Design the rod that carries the pull of a robot's counterbalance cylinder from the piston to a rod eye. The piston has an M27×2 thread 34 mm deep, then a step and a plain 36 mm bore 12 mm long; the eye has an M27×2 thread 36 mm deep in a neck 45 mm across. From the piston's step to the face of the eye's neck is 312 mm. Between them the rod slides 198 mm through a 36 mm bronze bush, a lip seal that is 34.5 mm across when free, and a wiper, with chips and dust outside. The pull reaches 58 kN and never reverses. Oil stands on the eye's side of the piston and air behind it, and none may leak along the thread. We make 400 a year.

The rod only ever pulls, so buckling doesn't matter and the threads' relief grooves decide. At 24 mm diameter they have 452 mm², and 58 kN gives 128 MPa. 42CrMo4 carries that with a wide margin for the notch.

Both ends are turned and threaded M27×2 up to shoulders 312 mm apart, so the piston and the eye each seat firmly. The overall length is 378 mm. The body is ground to 35.91 mm and hard-chromed 15 µm thick, which brings it to 35.94 mm for the bush and resists grit under the wiper.

An O-ring groove, 32 mm across and 3.5 mm wide, starts 4 mm past the piston's shoulder. It lies inside the piston's plain bore and shuts off the thread. At the eye's end a 20° cone, 4 mm long, narrows the body to 33 mm. That is less than the free seal, so the rod enters without cutting its lip.

The model, in build123d:

```python
"""Piston rod."""

import math
from build123d import *

LEAD_IN, RING_LEAD_IN = 0.8, 2  # at 45 degrees, and at 30 where an O-ring enters
ROD_D = 36
ROD_GROUND = ROD_D - 0.09
ROD_L = 378
ROD_THREAD = 27
SEAL_CONE_L, SEAL_CONE_ANGLE = 4, 20  # lead-in for the lip of the rod seal


def polar(r, angle):
    return r * math.cos(math.radians(angle)), r * math.sin(math.radians(angle))


ADD, CUT = Mode.ADD, Mode.SUBTRACT


def outline(plane, corners):
    """A sketch through corners (u, v), or (u, v, radius) where one is rounded."""
    with BuildSketch(plane) as sketch:
        Polygon(*[c[:2] for c in corners], align=None)
        for u, v, radius in (c for c in corners if len(c) == 3 and c[2]):
            fillet(sketch.vertices().sort_by_distance((u, v, 0))[0], radius)
    return sketch.sketch


def oblong(w, h, radius=0, u=0, v=0):
    return [(u + a * w / 2, v + b * h / 2, radius) for a, b in ((-1, -1), (1, -1), (1, 1), (-1, 1))]


def pear(plane, r0, distance, r1):
    """A sketch round two circles, the second at that distance along x."""
    angle = math.degrees(math.acos((r0 - r1) / distance))
    (u0, v0), (u1, v1) = polar(r0, angle), polar(r1, angle)
    with BuildSketch(plane) as sketch:
        with BuildLine():
            ThreePointArc((u0, v0), (-r0, 0), (u0, -v0))
            Line((u0, -v0), (distance + u1, -v1))
            ThreePointArc((distance + u1, -v1), (distance + r1, 0), (distance + u1, v1))
            Line((distance + u1, v1), (u0, v0))
        make_face()
    return sketch.sketch


def prism(plane, corners, height, mode=ADD, taper=0):
    extrude(outline(plane, corners), height, dir=plane.z_dir, taper=taper, mode=mode)


def turned(profile, plane=Plane.XY, mode=ADD):
    """Revolves corners (r, z) about the plane's normal."""
    revolve(outline(Plane(plane.origin, plane.x_dir, -plane.y_dir), profile), Axis(plane.origin, plane.z_dir), mode=mode)


def disc(d, z0, z1, plane=Plane.XY, mode=ADD, hole=0):
    turned([(hole / 2, z0), (d / 2, z0), (d / 2, z1), (hole / 2, z1)], plane, mode)


def lead_in(f):
    """Width of the chamfer at a bore's mouth, and its angle to the bore."""
    return (RING_LEAD_IN, 30) if f.sealed else (LEAD_IN, 45)


def pilot_hole(f):
    """Diameter and depth of the hole that is drilled before a tap or reamer."""
    return (round(f.d - f.pitch + 0.01, 1), f.depth + 2 * f.pitch) if f.kind == "tap" else (f.d - 0.3, f.depth + f.beyond)


def cutter(f):
    """What a feature takes away, about its own point."""
    r = f.d / 2
    with BuildPart() as part:
        if f.kind == "pad":
            prism(Plane.XY.rotated((0, 0, f.turn)), oblong(*f.size, r), f.above)
        elif f.kind == "key":
            extrude(pear(Plane(Rot(0, 0, f.turn + 90) * Pos(r - f.size[1] / 2, 0)), r, f.size[1] - f.d, r), f.above)
        elif f.kind == "bore" and f.mouth:
            disc(f.d, -f.depth, 0)
        elif f.kind == "bore":
            width, angle = lead_in(f)
            turned([(0, -f.depth), (r, -f.depth), (r, -width / math.tan(math.radians(angle))), (r + width, 0), (0, 0)])
        elif f.kind in ("tap", "ream"):
            d, depth = pilot_hole(f)
            turned([(0, -depth - 0.18 * d), *dict.fromkeys([(d / 2, -depth), (d / 2, -f.depth)]), (r, -f.depth), (r, 0), (0, 0)])
        elif f.kind == "drill":
            turned([(0, -f.depth - 0.18 * f.d), (r, -f.depth), *([(r, r - f.mouth / 2), (f.mouth / 2, 0)] if f.mouth else [(r, f.above)]), (0, f.above)])
        else:
            disc(f.d, 0, f.above, hole=f.inner)
    return part.part.solid()


def machine(features):
    for f in features:
        tool = cutter(f)
        add([place * tool for place in f.at.places()], mode=CUT, clean=False)


def shaft(z, *steps, bores=((0, 0),), edge=0.5):
    """The section of a turned piece that starts at z. Steps are (diameter, up to z), chamfered wherever they end in the open; bores are (diameter, from z)."""
    corners, sizes = [], [0, *(d for d, _ in steps), 0]
    start = z
    for before, (d, end), after in zip(sizes, steps, sizes[2:]):
        corners += [(d / 2 - edge, z), (d / 2, z + edge)] if d - before > 4 * edge else [(d / 2, z)]
        corners += [(d / 2, end - edge), (d / 2 - edge, end)] if d - after > 4 * edge else [(d / 2, end)]
        z = end
    starts = [start, *(s for _, s in bores[1:]), z]
    inside = [(d / 2, s) for k, (d, _) in enumerate(bores) for s in starts[k:k + 2]]
    if inside[0][0]:
        inside[:1] = [(inside[0][0] + edge, start), (inside[0][0], start + edge)]
    if inside[-1][0]:
        inside[-1:] = [(inside[-1][0], z - edge), (inside[-1][0] + edge, z)]
    return corners + inside[::-1]


SEAL_CONE = SEAL_CONE_L * math.tan(math.radians(SEAL_CONE_ANGLE))
ROD_NOSE = 32
ROD_TAIL = 34
ROD_SHOULDER = ROD_L - ROD_NOSE
PISTON_ROD = [*shaft(0, (ROD_THREAD, ROD_TAIL), (ROD_GROUND, ROD_SHOULDER), edge=1)[:-4], (ROD_GROUND / 2, ROD_SHOULDER - SEAL_CONE_L), (ROD_GROUND / 2 - SEAL_CONE, ROD_SHOULDER),
              (ROD_THREAD / 2, ROD_SHOULDER), (ROD_THREAD / 2, ROD_L - 1), (ROD_THREAD / 2 - 1, ROD_L), (0, ROD_L), (0, 0)]
ROD_GROOVES = [(24, ROD_TAIL - 5, ROD_TAIL), (24, ROD_L - ROD_NOSE, ROD_L - ROD_NOSE + 5), (ROD_D - 4, ROD_TAIL + 4, ROD_TAIL + 7.5)]  # two reliefs, and the O-ring that shuts the thread
profile = PISTON_ROD
features = ()
grooves = ROD_GROOVES

with BuildPart() as part:
    turned(profile, Plane.XY.rotated((0, 0, 180)))
    for d, z0, z1 in grooves:
        disc(2 * d, z0, z1, Plane.XY.rotated((0, 0, 180)), CUT, d)
    machine(features)

result = part.part
```
